A toy's clockwork is slowed by a star wheel that knocks a weighted rocker to and fro. You have the piece that the star strikes.

Datum: the rocker's pivot, and the motor's middle for heights.
- The star's centre is 12 mm below the pivot. It has 8 pointed teeth, 6.8 mm from centre to tip and 5 mm to the root, and lies between 6.9 and 7.6 mm.
- Your part is carried by the weight's hub: a square of 4.5 mm across flats, its corners rounded to 5.6 mm. The hub stands 1.6 mm high from a shoulder at 6.65 mm. A fixed plate begins at 8.4 mm.
- A 3 mm post stands 7.9 mm above the pivot.

The star turns at up to 420 rpm and delivers up to 7.2 N mm, about 1 N at a tooth. It must always be able to push past and never lock. The rocker may swing 8 degrees each way. There is light oil. 100,000 a year.

The star must knock the piece aside at every tooth, 56 times a second, and never jam. I blank it from 1.2 mm mild steel. That covers the star's 0.7 mm with 0.25 mm to spare on each side, and it fits the 1.6 mm hub.

Two noses reach down on either side of the star, about 110 degrees apart seen from its centre. That is about two and a half teeth, so when one nose is struck, the other stands near a gap. With the rocker centred, each nose dips 0.4 mm inside the circle of the tips. It moves almost straight out from the star as the rocker swings, so about 2.4 degrees frees it. The noses are rounded 0.4 mm. That they yield even with poor oil is still to be tested.

The upper end stays below the post. The square hole is 4.54 mm across flats and 5.5 mm over the corners, so only the hub's corners grip, by 0.1 mm.

The model, in build123d:

```python
"""Pallet, drawn about its pivot: x points up, away from the star, and z = 0 is the face on the hub's shoulder, 6.65 mm from the motor's middle."""

from build123d import *

SLIP = 0.04
GRIP = 0.1  # interference, borne only by the corners of the square
PALLET_T = 1.2
PALLET_SEAT = (5.6, 4.5)
PALLET_HALF = [(-4.2, 2.5, 0.6), (-5.6, 5.4, 0.6), (-8.4, 5.2, 0.4), (-9.5, 7.6, 0.6), (-7.5, 8.4, 1), (-2.5, 6.8, 3), (3.8, 3.8, 2)]  # either nose yields up to a friction of 1.2


def rounded(corners):
    """A polygon from (x, y) or (x, y, radius) corners."""
    with BuildSketch() as shape:
        Polygon(*[c[:2] for c in corners], align=None)
        for x, y, radius in [c for c in corners if len(c) == 3]:
            fillet(shape.vertices().sort_by_distance((x, y, 0))[0], radius)
    return shape.sketch


def square_hole(d, across):
    """Takes the square of a round shaft, whose corners are what is left of d."""
    with BuildSketch() as hole:
        Circle(d / 2)
        Rectangle(across + SLIP, across + SLIP, mode=Mode.INTERSECT)
    return hole.sketch


def pallet_outline():
    with BuildSketch() as pallet:
        add(rounded(PALLET_HALF + [(x, -y, r) for x, y, r in PALLET_HALF[::-1]]))
        add(square_hole(PALLET_SEAT[0] - GRIP, PALLET_SEAT[1]), mode=Mode.SUBTRACT)
    return pallet.sketch


outline = pallet_outline()
thick = PALLET_T

with BuildPart() as part:
    with BuildSketch():
        add(outline)
    extrude(amount=thick)

result = part.part
```
